The guide robot's controller, relays and media electronics should come out through its rear door as one unit. Design the carrier, 20 a year.

Datum is its middle, u across, v up. It rests on two bars with M5 threads at u = -146 and 146, v = -150 and 150, and is screwed on from the door side. On its way out it passes two posts 330 mm apart, then the door's bolt keeper, which reaches in to u = -154 between v = -54 and -36, and the open door's lower hinge arm, which reaches in to u = 156 between v = 0 and 20.

It carries about 2.5 kg:
- a 300 mm equipment rail, two M4 holes 280 mm apart, with modules 84 mm high;
- a controller board 140 x 90, M3 holes on 130 x 80, 6 mm off the metal;
- a media player 140 x 84, an amplifier 100 x 56 and a converter 74 x 50, each with M4 feet 12 mm further apart than its length;
- a cable clamp across the bottom, five M4 screws at u = 0, ±76 and ±145, with 35 mm of wiring room above it.

Nobody can reach behind it once it is in. Dry, indoors.

A flat carrier with many holes is laser work, so I cut it from 1.9 mm 5052 aluminium, which folds without cracking. It is 310 mm wide, 10 mm clear of each post, and 370 mm high. Top and bottom edges fold 16 mm toward the door; these lips stiffen the sheet across its width, and the side edges stay flat to pass the posts. At the door a straight edge at u = -155 would catch the bolt keeper by 1 mm, and the hinge arm leaves only 1 mm to move the tray over. So that edge has a notch 6 mm deep from v = -62 to -28, which clears the keeper by 5 mm. Moved 2 mm toward the keeper, the tray passes keeper and arm with 3 mm at each.

Four 5.5 mm holes match the bars. I put the rail at v = -90, so its modules end at v = -132, and the clamp at v = -172, which gives the 35 mm of wiring room. Board and converter go above the rail on one side, amplifier and player on the other.

Since nobody reaches the back, the boxes and the clamp screw into eleven clinch nuts in 5.4 mm holes, and the board stands on four clinched standoffs in 4.2 mm holes. The rail has plain 4.5 mm holes, because it is fitted on the bench.

The model, in FreeCAD:

```python
"""Electronics tray."""

import FreeCAD as App
import Part
from FreeCAD import Vector

SHEET = 1.9
BEND_R = 2
TRAY_H = 370
TRAY_BOLT_DZ = 150
RAIL_V, RAIL_SCREW, BOARD_AT, AMP_AT, PLAYER_AT = -90, 140, (70, 25), (-85, 20), (-50, 125)
BOXES = {"Amplifier": (AMP_AT, (100, 56, 36)), "Media player": (PLAYER_AT, (140, 84, 40)), "Converter": ((92, 125), (74, 50, 32))}
BOARD_HOLE = (65, 40)
SIDES = (1, -1)  # right, then left, seen from the door


def corners(x, y):
    return [(i * x, j * y) for j in (-1, 1) for i in SIDES]


def posts(points, d, z0, z1):
    return [Part.makeCylinder(d / 2, z1 - z0, Vector(x, y, z0)) for x, y in points]


TRAY_W, TRAY_LIP, TRAY_SCREW_X = 310, 16, 146  # it comes out between the rear posts and through the door
KEEPER_NOTCH = [(-TRAY_W, -62), (6 - TRAY_W / 2, -62), (6 - TRAY_W / 2, -28), (-TRAY_W, -28)]  # lets the left edge past the door's bolt keeper
NOTCH_R = 2
STANDOFFS = [(BOARD_AT[0] + x, BOARD_AT[1] + y) for x, y in corners(*BOARD_HOLE)]
UNIT_SCREWS = [(u + s * (size[0] / 2 + 6), v) for (u, v), size in BOXES.values() for s in SIDES]
COMB_V = -172
COMB_SCREWS = [(u, 0) for u in (-145, -76, 0, 76, 145)]
CLINCH_NUTS = UNIT_SCREWS + [(u, COMB_V) for u, _ in COMB_SCREWS]
RAIL_SCREWS = [(s * RAIL_SCREW, RAIL_V) for s in SIDES]
TRAY_SCREWS = corners(TRAY_SCREW_X, TRAY_BOLT_DZ)
TRAY_HOLES = [(TRAY_SCREWS, 5.5), (RAIL_SCREWS, 4.5), (STANDOFFS, 4.2), (CLINCH_NUTS, 5.4)]

# Floor with a lip at each end, bent from one sheet
outer, inner = TRAY_H / 2, TRAY_H / 2 - SHEET
section = [
    (-outer, TRAY_LIP), (-outer, 0), (outer, 0), (outer, TRAY_LIP),
    (inner, TRAY_LIP), (inner, SHEET), (-inner, SHEET), (-inner, TRAY_LIP),
]
wire = Part.makePolygon([Vector(-TRAY_W / 2, y, z) for y, z in section + section[:1]])
tray = Part.Face(wire).extrude(Vector(TRAY_W, 0, 0))
for z, radius in ((0, BEND_R + SHEET), (SHEET, BEND_R)):
    bends = [e for e in tray.Edges if abs(e.Length - TRAY_W) < 0.01 and abs(e.CenterOfMass.z - z) < 0.01]
    tray = tray.makeFillet(radius, bends)

cutters = []
for spots, d in TRAY_HOLES:
    cutters += posts(spots, d, -SHEET, 2 * SHEET)

wire = Part.makePolygon([Vector(x, y, -SHEET) for x, y in KEEPER_NOTCH + KEEPER_NOTCH[:1]])
notch = Part.Face(wire).extrude(Vector(0, 0, 3 * SHEET))
notch_corners = [
    e for e in notch.Edges
    if abs(e.Length - 3 * SHEET) < 0.01 and abs(e.CenterOfMass.x - KEEPER_NOTCH[1][0]) < 0.01
]
cutters.append(notch.makeFillet(NOTCH_R, notch_corners))

result = tray.cut(cutters)
Part.show(result)
```
